- Earthed mounting of a 15 kV pole-top fuse cutout. It grips the middle of the insulator's glass-epoxy core rod and carries the whole cutout on a crossarm bracket.
- Datum: the rod's axis at the middle of the grip. The rod is 19 mm round and can't be drilled.
- Bracket: NEMA type B with a 12.7 mm carriage bolt. Its seat has the hole centre 103 mm behind the datum and 21 mm below it. The seat faces down, and the bolt leans 20 degrees from the rod.
- Silicone is moulded over the grip to 35 mm diameter and over the arm to 24.5 mm, out to 52 mm behind the datum. It must be at least 3 mm thick.
- Worst load: 200 N downward, 173 mm in front of the rod's axis.
- Outdoors for decades, -40 to 55 °C.
- 100,000 a year.

The fitting has to hold a rod that can't be drilled and carry it at 20 degrees to the bolt. A crimped sleeve does the first, so the material must yield without cracking: cast steel, investment cast in one piece and galvanised.

- **Sleeve:** 44 mm long, cast with a 19.8 mm bore that closes on the 19 mm rod. The wall is then about 4 mm, and 4 mm of silicone fits over it.
- **Stem:** 18 mm round, which leaves 3.25 mm of silicone. Outside the rubber it necks to 16 mm. There the load gives 200 N × 231 mm = 46 N·m, and 46 N·m / 402 mm³ = 115 MPa.
- **Tang:** 31 × 9.5 mm with a 14 mm hole for the 12.7 mm bolt. At the hole, 56 N·m / 256 mm³ gives about 220 MPa, and less in use, since the bracket already supports the tang there.
- **Rib:** about 6 mm high near the stem, fading out 13 mm before the hole's centre so that the bolt area stays flat.

The model, in build123d:

```python
"""Centre fitting. Origin on the datum; x runs back toward the bracket, y down along the rod."""

from functools import cache
from math import cos, radians, sin, sqrt
from build123d import *

def polar(r, angle, about=(0, 0)):
    return about[0] + r * cos(radians(angle)), about[1] + r * sin(radians(angle))


ROD_D = 19
MID_SLEEVE_D = 27.5
MID_SLEEVE_L = 44
CRIMP = 0.8
STEM_D = 18
TANG_NECK, TANG_SHOULDER = ((53, STEM_D / 2), (55.5, 8, 4), (62, 8, 8), (68, 4)), ((57, 6), (63, 14, 14), (140, 60))  # place along the stem, radius
TANG_AT, TANG_ANGLE, TANG_W, TANG_T, TANG_TIP, TANG_HOLE, TANG_SINK = (106.5, 12), 20, 31, 9.5, 18.5, 14, 16
TANG_RIB = ((-58, 8, 2.5, 9), (-44, 5.5, 4, 10.5), (-34, 4, 4, 10), (-13, 0.1, 13.5, 14))  # place along the tang, height, half width of crest and of foot
MIN_Z = (Align.CENTER, Align.CENTER, Align.MIN)


def outline(corners):
    """A face from corners (x, y) or (x, y, radius)."""
    with BuildSketch() as sketch:
        Polygon(*[c[:2] for c in corners], align=None)
        for x, y, *radius in corners:
            if any(radius):
                fillet(sketch.vertices().sort_by_distance((x, y, 0))[0], radius[0])
    return sketch.sketch


def mirrored(half):
    """Corners of a shape that is symmetric about its first axis."""
    return (*half, *[(c[0], -c[1], *c[2:]) for c in reversed(half)])


def across(y):
    """The plane square to y, with local x along x and its normal toward +y."""
    return Plane((0, y, 0), x_dir=(1, 0, 0), z_dir=(0, 1, 0))


def bore(plane, d, length, at=(0, 0), mode=Mode.SUBTRACT):
    """A round hole, or with Mode.ADD a round boss, that runs from a plane along its normal."""
    with Locations(plane * Pos(*at)):
        Cylinder(d / 2, length, align=MIN_Z, mode=mode)


def crimped(d, play):
    """The outside of a sleeve that is cast to d, and crimped until its bore has this play on the rod."""
    return sqrt(d ** 2 + (ROD_D + play) ** 2 - (ROD_D + CRIMP) ** 2)


TANG = Plane((*TANG_AT, 0), x_dir=(*polar(1, TANG_ANGLE), 0), z_dir=(*polar(1, TANG_ANGLE + 90), 0))


@cache
def make_centre_fitting(play=0, drilled=True):
    with BuildPart() as fitting:
        with BuildSketch(TANG):
            add(outline(mirrored(((TANG_RIB[0][0], TANG_W / 2), (TANG_TIP, TANG_W / 2, TANG_W / 2 - 0.5)))))
        extrude(amount=TANG_T)
        fillet(fitting.edges(), 1)
        for along, high, crest, foot in TANG_RIB:
            with BuildSketch(Plane(TANG.from_local_coords((along, 0, 0)), x_dir=TANG.z_dir, z_dir=TANG.x_dir)):
                add(outline(mirrored(((TANG_T / 2, foot), (0.3, foot), (-high, crest)))))
        loft(ruled=True)
        with BuildSketch():
            add(outline(((TANG_SHOULDER[0][0], 0), *TANG_SHOULDER, (TANG_SHOULDER[-1][0], 0))))
        revolve(axis=Axis.X, mode=Mode.INTERSECT)
        with BuildSketch():
            add(outline(((0, 0), (0, STEM_D / 2), *TANG_NECK, (TANG_NECK[-1][0], 0))))
        revolve(axis=Axis.X)
        bore(across(-MID_SLEEVE_L / 2), crimped(MID_SLEEVE_D, play), MID_SLEEVE_L, mode=Mode.ADD)
        fillet(fitting.edges(Select.NEW), 2)
        fillet(fitting.edges().filter_by(GeomType.CIRCLE).filter_by(lambda e: abs(e.radius - crimped(MID_SLEEVE_D, play) / 2) < 0.01), 1.5)
        bore(across(-MID_SLEEVE_L / 2), ROD_D + play, MID_SLEEVE_L)
        if drilled:
            with Locations(TANG * Rot(180, 0, 0)):
                CounterSinkHole(TANG_HOLE / 2, TANG_SINK / 2, TANG_T + 1, 90)
    return fitting.part


result = make_centre_fitting()
```
